- Fork at the end of a robot's forearm, about 1.1 m ahead of the elbow. Origin: wrist centre, x to the rear, y to the far side.
- A tilt head 160 mm wide turns ±120° about y between the cheeks, on two 80 × 110 × 16 bearings whose inner faces lie at y ±88.
- Its gears run in grease at y 106 to 134: 165, 170 and 52.5 mm across the tips, centred at (0, 0), (162, 10) and (268, 0). The middle one is shifted to set its meshes, then clamped by eight M10. The small one runs in a 30 × 62 × 20 bearing.
- Gearbox from the rear: 112 mm body, 154 mm flange seated at x 433, four M8 on a 136 circle.
- Arm joint at x 440: four M12 at ±80, ±80, a 168 mm centring ring, an 8 mm dowel.
- Closed by a gear lid at y 139 on eleven M5, a cable cover at y -110 on ten M5, and a 160 mm square lid with a gasket, seated at y -104.4 on four M8, over a 70 mm hole to the small gear's shaft. A 30 × 50 × 7 seal lies behind that gear's bearing.
- Two buffers with M6 studs at x 178, z ±80, and an 8 mm gauge pin through the near cheek at x -69, z 0.
- Load: 120 kg, 450 mm ahead of the origin. 100 a year.

Every kilogram here costs the elbow 1.1 × 9.81 = 11 N m, so the housing is aluminium. It encloses a gear room, a gearbox and a fork, and sand casting with cores forms all three at 100 a year.

The cheeks stand 166 mm apart, 3 mm clear of the tilt head on each side. The gear room is milled from the far side, 35 mm deep, with 2.5 mm around the tips of both large gears. The far bearing seat, the pinion's bearing seat and the idler's threads are cut from that same side, so the gear centres don't depend on turning the casting over. The floor under the idler is 104 − 83 = 21 mm thick and its threads are cut 25 mm deep, so six of the eight come out between the cheeks. Their screws go in with thread locker, which keeps the grease in, and reach 20 mm into the floor, so none stands out toward the tilt head.

At the arm joint the load asks 120 × 9.81 × 0.89 = 1.05 kN m. In the worst direction, across a diagonal, one screw takes 1,050 / (0.16 × √2) = 4.6 kN in tension. The flange is 22 mm thick under the screw seats. Pockets in the outside let the M12 screws in from the front.

The model, in CadQuery:

```python
"""Wrist housing."""

import math
import cadquery as cq

STOCK = 4  # on cast faces that are machined
DRAFT = 1.2
LEAD_IN = 0.6
PITCH = {3: 0.5, 4: 0.7, 5: 0.8, 6: 1, 8: 1.25, 10: 1.5, 12: 1.75, 16: 2, 24: 3}
CLEAR = {3: 3.4, 4: 4.5, 5: 5.5, 6: 6.6, 8: 9, 10: 11, 12: 13.5, 16: 17.5}
WAYS = {"+X": (1, 0, 0), "-X": (-1, 0, 0), "+Y": (0, 1, 0), "-Y": (0, -1, 0)}
ZERO_PIN = 8  # each axis has a pair of reamed seats that a gauge pin or bridge enters at its zero only
MIDDLE = [(0, 0)]


def polar(radius, angle, centre=(0, 0)):
    return (centre[0] + radius * math.cos(math.radians(angle)), centre[1] + radius * math.sin(math.radians(angle)))


def ring(circle, count, start=0, centre=(0, 0)):
    return [polar(circle / 2, start + 360 * k / count, centre) for k in range(count)]


def grid(us, vs):
    return [(u, v) for u in us for v in vs]


def plane(way, level=0, point=(0, 0)):
    """The plane that looks along way, at that level on its axis; point holds the other two coordinates."""
    u, v = point
    if way[1] == "X":
        return cq.Plane((level, u, v), (0, 1, 0), WAYS[way])
    return cq.Plane((u, level, v), (1, 0, 0), WAYS[way])


def cutter(kind, size, depth, above, lead):
    if kind == "faced":
        return cq.Workplane("XY", origin=(0, 0, -depth)).rect(*size).extrude(depth + above).val()
    r, point = size / 2, math.tan(math.radians(31))
    mouth = [(r + lead, above + 0.1), (r + lead, 0), (r, -lead)] if lead else [(r, above + 0.1)]
    floor = [(0, -depth - r * point * (kind == "drilled"))]
    if kind in ("tapped", "reamed"):
        core, more = (r - PITCH[size] / 2, 3 * PITCH[size]) if kind == "tapped" else (r - 0.125, 1)
        floor = [(core, -depth), (core, -depth - more), (0, -depth - more - core * point)]
    profile = [(0, above + 0.1), *mouth, (r, -depth), *floor]
    return cq.Workplane("XZ").polyline(profile).close().revolve(360, (0, 0, 0), (0, 1, 0)).val()


def feature(kind):
    """Features of one kind: they start on a face, go depth into the work and clear what stands up to above."""
    def tools(way, level, points, size, depth=0, above=0, lead=0):
        tool = cutter(kind, size, depth, above, lead)
        return cq.Workplane().newObject([tool.moved(plane(way, level, p).location) for p in points])
    return tools


faced, milled, bored, sunk, drilled, reamed, tapped = map(feature, ("faced", "milled", "bored", "sunk", "drilled", "reamed", "tapped"))


def belt(discs):
    """The face inside a belt laid anticlockwise round discs (u, v, radius)."""
    pairs = list(zip(discs, discs[1:] + discs[:1]))
    normals = [math.degrees(math.atan2(b[1] - a[1], b[0] - a[0]) - math.acos((a[2] - b[2]) / math.dist(a[:2], b[:2]))) for a, b in pairs]
    sketch = cq.Sketch()
    for (a, b), here, after in zip(pairs, normals, normals[1:] + normals[:1]):
        turn = (after - here) % 360
        sketch = sketch.segment(polar(a[2], here, a), polar(b[2], here, b))
        sketch = sketch.arc(polar(b[2], here, b), polar(b[2], here + turn / 2, b), polar(b[2], here + turn, b))
    return sketch.assemble()


def oblong(u0, u1, v0, v1, radius=0):
    sketch = cq.Sketch().push([((u0 + u1) / 2, (v0 + v1) / 2)]).rect(u1 - u0, v1 - v0).reset()
    return sketch.vertices().fillet(radius).reset() if radius else sketch


def slab(sketch, low, high, parting=0, draft=DRAFT):
    """A cast block from low to high along y: widest at the parting, drafted both ways."""
    work = cq.Workplane("XZ", origin=(0, parting, 0)).placeSketch(sketch)
    halves = [work.extrude(rise, taper=draft) for rise in (parting - low, parting - high) if rise]
    return halves[0].union(halves[1]) if len(halves) > 1 else halves[0]


def rim(x, u0, u1, half, power):
    """A section across x: u0 to u1 wide on the parting and half to each side of it; power 2 is an ellipse, 6 nearly square."""
    middle, wide, lean, edges = (u0 + u1) / 2, (u1 - u0) / 2, min(0.05 * half, 0.3 * (u1 - u0)), []
    turns = [k * math.pi / 400 for k in range(401)]
    rise = [math.sin(t) ** (2 / power) if 0 < k < 400 else 0 for k, t in enumerate(turns)]
    for high in (half, -half):
        fine = [cq.Vector(x, -high * r, middle + (wide - lean * r) * math.copysign(abs(math.cos(t)) ** (2 / power), math.cos(t))) for t, r in zip(turns, rise)]
        run = [0]
        for a, b in zip(fine, fine[1:]):
            run.append(run[-1] + (b - a).Length)
        points = [fine[0]]
        for k in range(1, 12):
            s = run[-1] * k / 12
            i = sum(r <= s for r in run) - 1
            points.append(fine[i] + (fine[i + 1] - fine[i]) * ((s - run[i]) / (run[i + 1] - run[i])))
        points.append(fine[-1])
        ways = [cq.Vector(0, -way * high, -lean).normalized() * (run[-1] / 12) for way in (1, -1)]
        edges.append(cq.Edge.makeSpline(points, tangents=ways, parameters=list(range(13)), scale=False))
    return cq.Wire.assembleEdges(edges)


def flowing(rows, count):
    """A smooth body through rows (x, u0, u1, half, power), lofted at even steps on curves that never overshoot them."""
    steps = [math.hypot(b[0] - a[0], max(abs(v - u) for u, v in zip(a[1:4], b[1:4]))) for a, b in zip(rows, rows[1:])]
    rates = [[(v - u) / h for u, v in zip(a, b)] for a, b, h in zip(rows, rows[1:], steps)]
    slopes = [rates[0], *([2 * p * q / (p + q) if p * q > 0 else 0 for p, q in zip(a, b)] for a, b in zip(rates, rates[1:])), rates[-1]]
    sections = []
    for i in range(count):
        s, k = i * sum(steps) / (count - 1), 0
        while k < len(steps) - 1 and s > steps[k]:
            s, k = s - steps[k], k + 1
        t, h = s / steps[k], steps[k]
        sections.append(rim(*((1 + 2 * t) * (1 - t) ** 2 * a + t * (1 - t) ** 2 * h * p + t * t * (3 - 2 * t) * b + t * t * (t - 1) * h * q
                              for a, b, p, q in zip(rows[k], rows[k + 1], slopes[k], slopes[k + 1]))))
    return cq.Workplane(obj=cq.Solid.makeLoft(sections))


MODULE = 2.5


def centres(one, other):
    return MODULE * (one + other) / 2


BEVEL_SEAT = 165
BEVEL_BODY = 112
BEVEL_FLANGE = 154
BEVEL_SCREWS = ring(136, 4)
BEND_BEARING = (80, 110, 16)  # bore, outside, wide
PINION_BEARING = (30, 62, 20)


def housed(bearing):
    """The bore that takes the outer ring, N7."""
    return bearing[1] - 0.02


GASKET_SET = 1.6


def moved(points, by):
    return [(u + by[0], v + by[1]) for u, v in points]


WRIST_X = 440
COVER_Y = 110
COVER_HALF = 48
JOINT_HALF, JOINT_SCREWS, JOINT_DOWEL = 98, grid((-80, 80), (-80, 80)), [(56, 83)]


def joint_flange(low, high):
    corners = [(-JOINT_HALF, -JOINT_HALF + 2), (0, -JOINT_HALF - 1), (JOINT_HALF, -JOINT_HALF + 2),
               (JOINT_HALF, JOINT_HALF - 2), (0, JOINT_HALF + 1), (-JOINT_HALF, JOINT_HALF - 2)]
    face = cq.Sketch().polygon(corners + corners[:1]).vertices("<X or >X").fillet(20).reset()
    flange = cq.Workplane("YZ", origin=(low - 1, 0, 0)).placeSketch(face).extrude(high - low + 2)
    return flange.intersect(slab(oblong(low, high, -150, 150), -120, 120, draft=1))


BEND_GEAR_TEETH, IDLER_TEETH, BEND_PINION_TEETH = 64, 66, 19
IDLER_RISE = 10
IDLER_AT = (math.sqrt(centres(BEND_GEAR_TEETH, IDLER_TEETH) ** 2 - IDLER_RISE ** 2), IDLER_RISE)
PINION_AT = (IDLER_AT[0] + math.sqrt(centres(IDLER_TEETH, BEND_PINION_TEETH) ** 2 - IDLER_RISE ** 2), 0)
WRIST_GAP, WRIST_ROOT, GEAR_FLOOR, GEAR_RIM = 83, 178, 104, 139
BEND_SEAT_Y = GEAR_FLOOR - BEND_BEARING[2]
IDLER_SCREWS = ring(56, 8, 22.5)
PINION_BOSS, PINION_BOSS_Y, BEND_ZERO = 40, 72, [(-69, 0)]
PINION_SEAL, PINION_SEAL_Y = (PINION_BEARING[0], 50, 7), 76  # under the open bearing, it keeps the grease in the cheek
WRIST_ROWS = [(150, -100, 100, 100, 5), (215, -107, 107, 104, 4.5), (290, -106, 106, 104, 3.5), (350, -98, 98, 98, 2.2), (425, -95, 95, 95, 2.2)]
WRIST_ROOM = [(0, 196), (78, 196), (86, 204), (86, 300), (82, 350), (82, 400), (52, 410), (52, 500), (0, 550)]
NEAR_CHEEK = [(0, 0, 84), (135, -66, 36), (200, -60, 36), (200, 60, 36), (135, 66, 36)]
FAR_CHEEK = [(0, 0, 101), (IDLER_AT[0], -1, 105), (310, 0, 62), (IDLER_AT[0], 1, 105)]
WRIST_LID, WRIST_LID_THICK, WRIST_LID_SCREWS = (195, 355, -80, 80, 45), 4, grid((228, 322), (-64, 64))
WRIST_LID_SEAT = WRIST_LID_THICK + GASKET_SET - COVER_Y
GEAR_LID_SCREWS = [polar(92, angle) for angle in (100, 150, 210, 260)] + [(x, side * z) for x, z in ((100, 93), (235, 77), (300, 53)) for side in (-1, 1)] + [(355, 0)]
WRIST_COVER_SCREWS = ring(140, 4, 45) + grid((150, 385, 425), (-36, 36))
WRIST_DAMPERS = grid((0,), (-80, 80))
JOINT_SEAT_X = WRIST_X - 22
WRIST_HOUSING_CUTS = [
    faced("+Y", GEAR_RIM, [(135, 0)], (490, 220), 0, STOCK + 1),
    milled("+Y", GEAR_RIM, MIDDLE, 170, GEAR_RIM - GEAR_FLOOR),
    milled("+Y", GEAR_RIM, [IDLER_AT], 175, GEAR_RIM - GEAR_FLOOR),
    milled("+Y", GEAR_RIM, [PINION_AT], 70, GEAR_RIM - GEAR_FLOOR),
    bored("+Y", GEAR_FLOOR, MIDDLE, housed(BEND_BEARING), BEND_BEARING[2], lead=LEAD_IN),
    tapped("+Y", GEAR_FLOOR, moved(IDLER_SCREWS, IDLER_AT), 10, 25),
    bored("+Y", GEAR_FLOOR, [PINION_AT], housed(PINION_BEARING), PINION_BEARING[2], lead=LEAD_IN),
    bored("+Y", GEAR_FLOOR - PINION_BEARING[2], [PINION_AT], PINION_SEAL[1], GEAR_FLOOR - PINION_BEARING[2] - PINION_SEAL_Y, lead=LEAD_IN),
    sunk("+Y", PINION_SEAL_Y, [PINION_AT], 42, PINION_SEAL_Y - PINION_BOSS_Y + 2),
    faced("-Y", -COVER_Y, [(180, 0)], (540, 220), 0, STOCK + 1),
    bored("-Y", -COVER_Y, MIDDLE, housed(BEND_BEARING), COVER_Y - BEND_SEAT_Y, lead=LEAD_IN),
    faced("-Y", WRIST_LID_SEAT, [(sum(WRIST_LID[:2]) / 2, 0)], (168, 220), 0, COVER_Y + WRIST_LID_SEAT),
    milled("-Y", WRIST_LID_SEAT, [PINION_AT], 70, 38),
    tapped("+Y", GEAR_RIM, GEAR_LID_SCREWS, 5, 13),
    tapped("-Y", -COVER_Y, WRIST_COVER_SCREWS, 5, 13),
    tapped("-Y", WRIST_LID_SEAT, WRIST_LID_SCREWS, 8, 17),
    milled("+X", WRIST_X, MIDDLE, 290, 0, STOCK + 1),
    milled("+X", PINION_AT[0] + BEVEL_SEAT, MIDDLE, BEVEL_FLANGE + 2, 0, 8),
    bored("+X", WRIST_X, MIDDLE, 168, 5, lead=LEAD_IN),
    bored("+X", PINION_AT[0] + BEVEL_SEAT, MIDDLE, BEVEL_BODY, 32, lead=LEAD_IN),
    tapped("+X", PINION_AT[0] + BEVEL_SEAT, BEVEL_SCREWS, 8, 19),
    drilled("+X", WRIST_X, JOINT_SCREWS, CLEAR[12], 24),
    reamed("+X", WRIST_X, JOINT_DOWEL, 8, 12),
    reamed("-Y", -COVER_Y, BEND_ZERO, ZERO_PIN, COVER_Y - WRIST_GAP + 1),
    tapped("-X", WRIST_ROOT, WRIST_DAMPERS, 6, 12),
]


def wrist_housing_casting():
    outside = (
        flowing(WRIST_ROWS, 12)
        .union(slab(belt(NEAR_CHEEK), -COVER_Y - STOCK, 0).faces("<Y").edges().fillet(4))
        .union(slab(belt(FAR_CHEEK), 0, GEAR_RIM + STOCK))
        .union(slab(oblong(200, WRIST_X + STOCK, -COVER_HALF - 2, COVER_HALF + 2), -COVER_Y - STOCK, 0, draft=1))
        .union(slab(oblong(WRIST_LID[0] - 3, WRIST_LID[1] + 3, -83, 83, 48), WRIST_LID_THICK - COVER_Y, 0))
        .cut(slab(oblong(WRIST_LID[0] - 3, WRIST_LID[1] + 3, -130, 130), -120, WRIST_LID_THICK - COVER_Y, parting=-120, draft=5))
        .union(joint_flange(WRIST_X - 24, WRIST_X + STOCK))
    )
    gap = cq.Workplane("XZ").placeSketch(oblong(-140, WRIST_ROOT, -150, 150)).extrude(WRIST_GAP, both=True)
    room = cq.Workplane("XY").polyline([(x, r) for r, x in WRIST_ROOM]).close().revolve(360, (0, 0, 0), (1, 0, 0))
    gear_room = [slab(face, GEAR_FLOOR + STOCK, 190, parting=GEAR_FLOOR + STOCK) for face in (cq.Sketch().circle(81), belt([(*IDLER_AT, 82), (310, 0, 36)]))]
    seats = cq.Workplane("YZ", origin=(WRIST_X - 95, 0, 0)).pushPoints(JOINT_SCREWS).circle(13.5).extrude(JOINT_SEAT_X - WRIST_X + 95)
    boss = cq.Workplane("XZ", origin=(PINION_AT[0], BEND_SEAT_Y, PINION_AT[1])).circle(PINION_BOSS).extrude(BEND_SEAT_Y - PINION_BOSS_Y)

    # cores leave the hollows; bosses stand in them
    for hollow in (gap, slab(cq.Sketch().circle(51), -160, 190), room, *gear_room, seats):
        outside = outside.cut(hollow)
    return outside.union(boss)


piece = wrist_housing_casting()
for tools in WRIST_HOUSING_CUTS:
    piece = piece.cut(tools, clean=False)

result = piece
```
